- Three rods tie the two end plates of a small winch together and set their distance.
- Datum: the plane midway between the plates. Their inner faces lie at ±35.5 mm.
- Each plate is 6.35 mm thick. For every rod it has a seat 5.1 mm across and 2 mm deep, with a 3.4 mm hole behind.
- M3 screws come from outside and reach up to 7.7 mm past the seat's floor.
- One rod also guides a brass line guide, which slides along it between the plates and leans on it with up to 15 N. Its slot is 5.2 mm wide.
- A plastic guard hangs on the other two, in 5.3 mm holes.
- Dusty, without regular oiling.
- 120 a year, all alike.

What slides on the rod decides its surface: it must be smooth, straight and free of rust. Bright bar in 303 stainless comes that way at 5 mm, so the outside needs no machining, and 303 cuts and taps well. All three rods are made like the one that guides.

The length is 2 × (35.5 + 2) = 75 mm, so both ends stand on the floors of their seats. The rods then set the plates' distance, and the seats keep them in line. Chamfers of 0.3 mm help them in.

Each end has a blind M3 thread, tapped 9 mm deep in an 11 mm hole, so that the longest screw doesn't bottom. It leaves 1 mm of wall round the thread, so a thinner rod would be too weak there.

At mid-span the guide bends the rod with 15 × 71 / 4 = 266 N mm. That is 22 MPa and 0.02 mm of sag, too little to make the guide bind.

The model, in build123d:

```python
"""Winch rod. Ties the cheeks; the lowest one also guides the slider."""

from build123d import *

rod_thread = (9, 11)
cheek_x = 35.5
rod_d = 5
rod_seat = 2
rod_l = 2 * (cheek_x + rod_seat)


def outline(points, corner=0, plane=Plane.XY):
    """A polygon, with rounded corners if a radius is given."""
    area = sum(a[0] * b[1] - a[1] * b[0] for a, b in zip(points, [*points[1:], points[0]]))
    with BuildSketch(plane) as sketch:
        Polygon(*(points if area > 0 else points[::-1]), align=None)
        if corner:
            fillet(sketch.vertices(), corner)
    return sketch.sketch


def half_section(*points):
    """Radius and height of a piece that is turned about Z."""
    return outline(points, plane=Plane.XZ)


def tapped(d, pitch, depth, drilled):
    """A blind tapped hole, from z = 0 downward."""
    core = (d - pitch) / 2
    return Solid.revolve(half_section((0, 0), (d / 2, 0), (d / 2, -depth), (core, -depth), (core, -drilled), (0, -drilled - 0.6 * core)).face(), 360, Axis.Z)


r, end = rod_d / 2, rod_l / 2
with BuildPart() as rod:
    revolve(half_section((0, -end), (r - 0.3, -end), (r, 0.3 - end), (r, end - 0.3), (r - 0.3, end), (0, end)), Axis.Z)
    with Locations(Pos(0, 0, end), Pos(0, 0, -end) * Rot(180, 0, 0)):
        add(tapped(3, 0.5, *rod_thread), mode=Mode.SUBTRACT)

result = rod.part
```
